Keep three brittle samarium-cobalt ring magnets, 27 mm outside and 17 mm in bore, tight against the flange of a fixed 304L post in a turbopump's magnetic bearing, although they repel one another with up to about 140 N ((1 T)²/2µ₀ × 346 mm²). The post measures 16.91 to 16.94 mm where the part sits; from the end magnet's face, a fixed hub stands 3.2 mm away, and adjusting the post can bring it 0.7 mm nearer, while a rotor opening of 30 mm, narrowing to 28 mm in the last 0.2 mm before that magnet, turns round the part at 60,000 rpm. It works in high vacuum near an inlet baked at 120 °C, and 1,500 are needed a year.

With 2.5 mm of length to spare and a steady push to resist, a plain ring pressed onto the post does the job without a thread or a clip groove. It is turned from 304L, which hardly affects the magnets' field and expands with the post, so baking does not loosen it.

- **Bore:** 16.88 mm H7 gives 0.06 mm interference at most. At the loosest, 0.012 mm, the seat still presses with an estimated 39 MPa; over 111 mm² and with friction of 0.1 that holds 430 N, three times the magnets' push. At the tightest the ring yields, stretched by under 0.4%, and goes on gripping.
- **Length:** 2.5 mm uses all the room that the post's adjustment leaves, for the longest grip.
- **Outside:** 26 mm supports most of the end magnet's face, which spreads the load on brittle material, and stays at least 1 mm clear of the rotor.

CAD program (FreeCAD, mm):

```python
"""Post ring."""

import FreeCAD as App
import Part
from FreeCAD import Vector

SLIP = 0.06
POST_D = 17
POST_RING_D = 26
POST_RING_L = 2.5
POST_RING_FIT = 0.06  # the ring holds the fixed magnets together against their repulsion
POST_RING_OUT, POST_RING_IN = [[(d, 0, 0.2), (d, POST_RING_L, 0.2)] for d in (POST_RING_D, POST_D - SLIP - POST_RING_FIT)]
outside = POST_RING_OUT
inside = POST_RING_IN

corners = outside + inside[::-1]
points = [Vector(d / 2, 0, z) for d, z, size in corners]
section = []
for i, (d, z, size) in enumerate(corners):
    corner = points[i]
    for neighbour in (points[i - 1], points[(i + 1) % len(points)]):
        section.append(corner + (neighbour - corner).normalize() * size)

face = Part.Face(Part.makePolygon(section + section[:1]))
body = face.revolve(Vector(0, 0, 0), Vector(0, 0, 1), 360)

result = body
Part.show(result)
```
